To scan a slide sideways under a microscope, a carriage must run on a fixed 60 degree dovetail rail, 108 mm long, reaching 54 mm to either side of the optical axis, 3.2 mm high and 8.6 mm wide at its top, from 45 mm to the near side to 25 mm to the far side of its home position. From the rail's centreline, its shoulders and the optical axis, with the carriage at home: a slide holder lies 5.75 mm up, held by M3 screws 8 mm in front, 27 mm near and 35 mm far; an 82 mm rack hangs level with the shoulders on M2 screws 8.4 mm in front, 14 and 80 mm near; a gib needs 2.2 mm behind the rail; the carriage runs between the stage's raised top, which ends 13.2 mm in front, and the stage's rear edge, 8.5 mm behind; and an M3 stop pin fixed in the rail, 42 mm near, stands 1.15 mm above its top. Pupils wind the drive into its stops with 41 N at the rack, the stage is wiped with ethanol, and 20,000 carriages are made a year.

A 138 mm length of grooved 6061-T6 extrusion needs little cutting: the dovetail, stop slot and rear notch are milled in one set-up. It is anodised black.

The near end runs out to 88 mm to carry the rack. With the carriage fully to the near side, 59 mm of it still sits on the rail.

The groove's roof clears the rail by 0.15 mm, so the weight rests on the shoulders and the flanks guide and hold down. Three M2 set screws through the rear wall press the gib, which takes out play without tighter machining.

The stop is a slot in the groove's roof, 3.175 mm wide with its end centres 70 mm apart, so the fixed M3 pin ends the travel both ways and stays hidden. Below its chamfer the pin bears on 0.64 mm: 41 / (3 x 0.64) = 21 MPa on the aluminium. The slot is 1.2 mm deep and leaves 1.2 mm of metal above.

The part in OpenSCAD (millimetres):

```openscad
// Cross carriage, at home. From the optical axis, x runs to the rear and y to the far side;
// the rail's centreline is at x = 57.5 and its shoulders are at z = 148.4.

$fn = 96;
eps = 0.01;

PITCH = [[2, 0.4], [3, 0.5]];
DOVETAIL = 60;  // flank angle of the rail and groove, which slide on grease
GIB_H = 3.2;
GIB_T = 2;
GIB_ROOM = 2.2;
GIB_SCREWS = [-25, 0, 25];
GIB_SEAT = [2.1, 0.6];
MODULE = 0.4;
STAGE_REAR = 66;
LEDGE_X = 44.3;
RAIL_X = 57.5;
RAIL_W = 8.6;
RAIL_Z = [148.4, 151.6];
X_TRAVEL = [-45, 25];
X_STOP = [RAIL_X, -42];
STALK = [40, -56.5];
X_TEETH = 27;
X_RACK_Y = [-88, -6];
CARRIAGE_Y = [-88, 50];
HOLDER_Z = 154.15;
HOLDER_SCREWS = [[49.5, -27], [49.5, 35]];

function flare(depth) = depth / tan(DOVETAIL);

// Where the gib lies in the groove, and where its screws touch it
GIB = [RAIL_X + RAIL_W / 2 - flare(RAIL_Z[1] - RAIL_Z[0] - 0.08), 10, RAIL_Z[0] + 0.08];
GIB_SEAT_Y = GIB_T + flare(GIB_H / 2) - GIB_SEAT[1];
GIB_WALL = 3.7;

STOP_SLOT = 3.175;
X_RACK_LINE = STALK[0] + MODULE * X_TEETH / 2;
X_RACK_SCREWS = [for (y = [X_RACK_Y[0] + 8, X_RACK_Y[1] - 8]) [X_RACK_LINE + 3.7, y]];

CARRIAGE_FRONT = LEDGE_X + 0.4;
CARRIAGE_NOTCH = [57.5, -71];
GROOVE_TOP = RAIL_Z[1] + 0.15;
STOP_DEEP = 1.2;

module rectangle(x0, x1, y0, y1, r) {
    offset(r = r) offset(delta = -r)
        translate([x0, y0]) square([x1 - x0, y1 - y0]);
}

module block(x0, x1, y0, y1, z0, z1) {
    translate([x0, y0, z0]) cube([x1 - x0, y1 - y0, z1 - z0]);
}

// Cutter for a tapped hole that goes down from the origin
module tapped(size, depth) {
    step = lookup(size, PITCH);
    core = size - step;
    end = depth + 2 * step;
    rotate_extrude()
        polygon([
            [0, 1], [size / 2, 1], [size / 2, -depth],
            [core / 2, -depth], [core / 2, -end], [0, -end - 0.3 * core]
        ]);
}

// Section of the cross dovetail, with the room for a gib behind it
module rail(gib, bottom, top) {
    low = RAIL_W / 2 - flare(RAIL_Z[1] - bottom);
    high = RAIL_W / 2 - flare(RAIL_Z[1] - top);
    polygon([
        [RAIL_X - low, bottom], [RAIL_X + low + gib, bottom],
        [RAIL_X + high + gib, top], [RAIL_X - high, top]
    ]);
}

module stop_slot() {
    translate([0, 0, GROOVE_TOP - eps])
        linear_extrude(STOP_DEEP + eps)
            hull()
                for (t = X_TRAVEL)
                    translate([X_STOP[0], X_STOP[1] - t]) circle(d = STOP_SLOT);
}

module carriage_holes() {
    for (p = HOLDER_SCREWS)
        translate([p[0], p[1], HOLDER_Z]) tapped(3, 6.8);
    for (p = X_RACK_SCREWS)
        translate([p[0], p[1], RAIL_Z[0]]) rotate([180, 0, 0]) tapped(2, 3.6);
    // Tapped from so far behind the screws' tips
    for (s = GIB_SCREWS)
        translate(GIB + [GIB_SEAT_Y + GIB_WALL, -s, GIB_H / 2])
            rotate([0, 90, 0]) tapped(2, GIB_WALL + 0.6);
}

difference() {
    block(CARRIAGE_FRONT, STAGE_REAR, CARRIAGE_Y[0], CARRIAGE_Y[1], RAIL_Z[0], HOLDER_Z);
    rotate([90, 0, 0])
        linear_extrude(200, center = true)
            rail(GIB_ROOM, RAIL_Z[0] - 0.5, GROOVE_TOP);
    stop_slot();
    translate([0, 0, RAIL_Z[0] - eps])
        linear_extrude(HOLDER_Z - RAIL_Z[0] + 2 * eps)
            rectangle(CARRIAGE_NOTCH[0], 80, -100, CARRIAGE_NOTCH[1], STOP_SLOT);
    carriage_holes();
}
```
